At the helicopter's tail a sleeve slides along the rotor shaft and turns with it at 18,200 rpm. Your part rides on that sleeve and moves two small links that set the blades' pitch.

The datum is the plane of the two link pivots, square to the shaft. The pivots lie 5.6 mm from the axis, on opposite sides. Each link sits beside your part, from 1.8 to 4.2 mm off the line through both pivots, one on each side of that line. The sleeve is 3 mm outside. On it, 3.55 mm inboard of the datum, is the face of a 3 x 6 mm bearing whose inner ring, 4 mm across, your part must hold in place. The bearing's outer ring sits in a part that does not turn and stands 0.35 mm proud of that face.

With the sleeve fully outboard, the rotor hub is 1.7 mm from the datum. A stalled servo pushes with 24 N along the shaft. Balance is essential. 2,000 a year.

At 18,200 rpm the first demand is symmetry. The yoke is a bar that looks the same after half a turn, milled from 6061-T6: 14.4 x 3.5 x 3 mm, with a 4.8 mm hub round the sleeve.

Its half thickness of 1.5 mm stays inside the 1.7 mm on the hub's side. Inboard, a 4 mm nose reaches to 3.55 mm and bears on the bearing's inner ring alone. It also keeps the arms 1.7 mm clear of the part that stands still.

The bore is reamed to 3.03 mm, which leaves a film for bonding to the sleeve. At 5.6 mm each side an M1.6 thread runs through the 3.5 mm width, entered from opposite faces, for the links' pivot screws. With 12 N on each arm and 3.2 mm to the hub, bending is 12 × 3.2 / 5.25 = 7 MPa. Size comes from the threads, not from strength.

CAD program (OpenSCAD, mm):

```openscad
// Pitch yoke.

$fn = 96;
eps = 0.01;

SCREW = 1.6;
BOND = 0.03;
TAIL_ARM = 5.6;
SLIDER_Y = 11.5;
SLIDER_BEARING = [3, 6, 2.5];
YOKE_Y = 16.3;
YOKE = [14.4, 3.5, 3];

YOKE_NOSE = SLIDER_Y + SLIDER_BEARING[2] / 2 - YOKE_Y;

// Rounds the inside corners of the sketch, as a cutter leaves them.
module blend(radius = 1.6) {
    offset(r = -radius) offset(delta = radius) children();
}

module outline() {
    blend() {
        offset(r = 0.5) square([YOKE[0] - 1, YOKE[1] - 1], center = true);
        circle(2.4);
    }
}

// Threads stay plain at their major diameter.
module yoke_holes() {
    translate([0, 0, YOKE_NOSE - eps])
        cylinder(d = SLIDER_BEARING[0] + BOND, h = 8 + eps);
    for (side = [-1, 1])
        translate([side * TAIL_ARM, 0, 0])
            rotate([90, 0, 0])
                cylinder(d = SCREW, h = YOKE[1] + 2 * eps, center = true);
}

module yoke() {
    difference() {
        union() {
            linear_extrude(YOKE[2], center = true) outline();
            translate([0, 0, YOKE_NOSE]) cylinder(r = 2, h = -YOKE_NOSE);
        }
        yoke_holes();
    }
}

yoke();
```
